A strip of lights, 58 x 10 x 0.8 mm and about 1 g, has to face sideways from the left arm of a drone, of which 2,000 are built each year. With the arm's pivot as origin, y along the arm and x toward the lit side, the arm's flat top is 21 to 19 mm wide between y = 20 and 85 mm, and has openings through which two cable ties, 2.5 mm wide, come up at y = 38.5 and 55 mm; the strip's wires, 1 mm thick, rise through it near x = 7.4 mm at y = 36 mm, and near x = 6 mm at y = 58 mm. Nothing may be drilled or glued to the arm, as it is replaced after crashes.

Because the arm may not be drilled or glued, the holder is tied down with the two cable ties. It is an angle: a 2 mm base on the arm's top, and a 1.5 mm upright plate beside the arm for the lights.

The upright is 63.5 mm long and 11 mm high, so the 58 x 10 mm strip has a margin all round and is glued flat. It starts 11 mm from the arm's centreline, just clear of the arm's side.

Three openings in the base leave narrow bars for the ties: 3 mm wide at y = 38.5 mm and 2.4 mm wide at y = 55 mm. The wires come up through the same openings. Near the pivot the base covers only the lit side; from y = 43.5 mm it widens across the centreline to reach the second tie.

I print it in PETG, lying on the face that takes the lights. That face comes out flat, and a light part with hardly any load needs no mould.

CAD program (OpenSCAD, mm):

```openscad
// Left LED holder. The arm's pivot is the z axis, and the arm's flat top lies at z = 39.8.

$fn = 96;

PLAY = 0.2;
LID = 40;
ARM_TOP = LID - PLAY;
WINDOW_FIRST = 22;
WINDOW_PITCH = 8.25;
LED_FROM = 21.5;
LED_TO = 85;
LED_X = 11;
LED_LOW = 34.5;
LED_H = 11;
LED_WALL = 1.5;
HOLDER_FROM = 23;
HOLDER_STEP = 43.5;
HOLDER_TO = 74;
HOLDER_T = 2;
ARM_TIES = [WINDOW_FIRST + 2 * WINDOW_PITCH, WINDOW_FIRST + 4 * WINDOW_PITCH];
eps = 0.01;

module rect(x0, x1, y0, y1, radius = 0) {
    offset(r = radius) offset(delta = -radius)
        translate([x0, y0]) square([x1 - x0, y1 - y0]);
}

// Extrudes a sketch from one level to another.
module prism(start, end) {
    translate([0, 0, start]) linear_extrude(height = end - start) children();
}

// A side view (y, z), extruded along x.
module across(x0, x1) {
    rotate([90, 0, 90]) prism(x0, x1) children();
}

module holder() {
    top = ARM_TOP + HOLDER_T;
    plate_end = LED_X + eps; // runs into the LED wall

    prism(ARM_TOP, top) difference() {
        polygon([
            [1.5, HOLDER_FROM], [plate_end, HOLDER_FROM], [plate_end, HOLDER_TO],
            [-6, HOLDER_TO], [-6, HOLDER_STEP], [1.5, HOLDER_STEP]
        ]);
        rect(4.5, 9, ARM_TIES[0] - 3, ARM_TIES[0] + 3);
        for (x = [[-4.4, -1.2], [1.2, 7]])
            rect(x[0], x[1], ARM_TIES[1] - 2, ARM_TIES[1] + 9);
    }
    across(LED_X, LED_X + LED_WALL)
        rect(LED_FROM, LED_TO, LED_LOW, LED_LOW + LED_H, 0.8);
}

holder();
```
